To keep a setting, the user of a rotary feedthrough clamps its rotor by hand. This piece does the clamping. Distances run outward from the rotor's surface.

- Rotor: a smooth stainless band, 30.8 mm across, which turns under the piece when free and must not be scored.
- Cover: aluminium wall from 0.6 to 3.1, with an M4 x 0.5 thread, radial to the rotor.
- Hold 1 N m at the rotor with a firm finger pinch, no tool; assume a friction coefficient of 0.2.
- Free the rotor within one turn.
- Stay within 12 mm of the rotor's surface. A label on the cover begins 6 mm from the thread's centre.
- Air side, baked at 100 °C.
- 500 a year, one for each unit.

Holding 1 N m at 15.4 mm radius with friction of 0.2 takes 1000 / (0.2 × 15.4) = 325 N. With the fine thread and a small tip, that needs about 0.22 N m on the head, which is a firm pinch on 10 mm.

I turn it from C360 brass. It is softer than the stainless band, so the screw wears and not the rotor. The tip is 2.5 mm across; a small tip wastes little of the finger torque in its own friction, and it lies below the thread's core, so any burr it grows won't jam in the hole.

The head is 10 mm across, clear of the label, and 3.5 mm high, with 40 flutes for grip. Its underside lies 4.8 mm from the tip, 1.7 mm clear of the cover, so the tip always clamps first. A 1.1 mm relief under the head lets the threading tool run out. Half a turn lifts the tip by 0.25 mm and frees the rotor.

The part in build123d (millimetres):

```python
"""Lock screw."""

from build123d import *

PLAY = 0.03  # the flutes' section runs this far out past the head's round face, for a clean cut
KNURL_CHAMFER = 0.4
KNURL_DEPTH = 0.3
LOCK_D = 4
LOCK_L = 4.8
LOCK_CORE = 3.3
LOCK_LEAD_IN = 0.35
LOCK_RELIEF = 1.1
LOCK_TIP_D, LOCK_TIP, LOCK_HEAD_D, LOCK_HEAD_L, LOCK_FLUTES = 2.5, 0.4, 10, 3.5, 40
UPWARD = (Align.CENTER, Align.CENTER, Align.MIN)


def boss(d, z0, z1, at=(0, 0), mode=Mode.ADD):
    with Locations((*at, z0)):
        Cylinder(d / 2, z1 - z0, align=UPWARD, mode=mode)


def rims(part, *places):
    """The round edges at each (diameter, z)."""
    return [e for e in part.edges().filter_by(GeomType.CIRCLE) for d, z in places
            if abs(2 * e.radius - d) + abs(e.arc_center.Z - z) < 1e-3]


def vee(d, depth):
    """The section of a 90 degree groove along a round face."""
    return [(d / 2 - depth, 0), (d / 2 + PLAY, -depth - PLAY), (d / 2 + PLAY, depth + PLAY)]


def flutes(d, depth, z0, z1, count, start=0):
    with BuildPart() as grooves:
        with BuildSketch(Plane.XY.offset(z0)), PolarLocations(0, count, start):
            Polygon(*vee(d, depth), align=None)
        extrude(amount=z1 - z0)
    add(grooves.part, mode=Mode.SUBTRACT)


top = LOCK_L + LOCK_HEAD_L
with BuildPart() as screw:
    boss(LOCK_TIP_D, 0, LOCK_TIP)
    boss(LOCK_CORE, LOCK_TIP, LOCK_L)
    boss(LOCK_D, LOCK_TIP, LOCK_L - LOCK_RELIEF)
    boss(LOCK_HEAD_D, LOCK_L, top)
    chamfer(rims(screw, (LOCK_D, LOCK_TIP)), LOCK_LEAD_IN)
    chamfer(rims(screw, (LOCK_HEAD_D, LOCK_L), (LOCK_HEAD_D, top)), KNURL_CHAMFER)
    flutes(LOCK_HEAD_D, KNURL_DEPTH, LOCK_L, top, LOCK_FLUTES)

result = screw.part
```
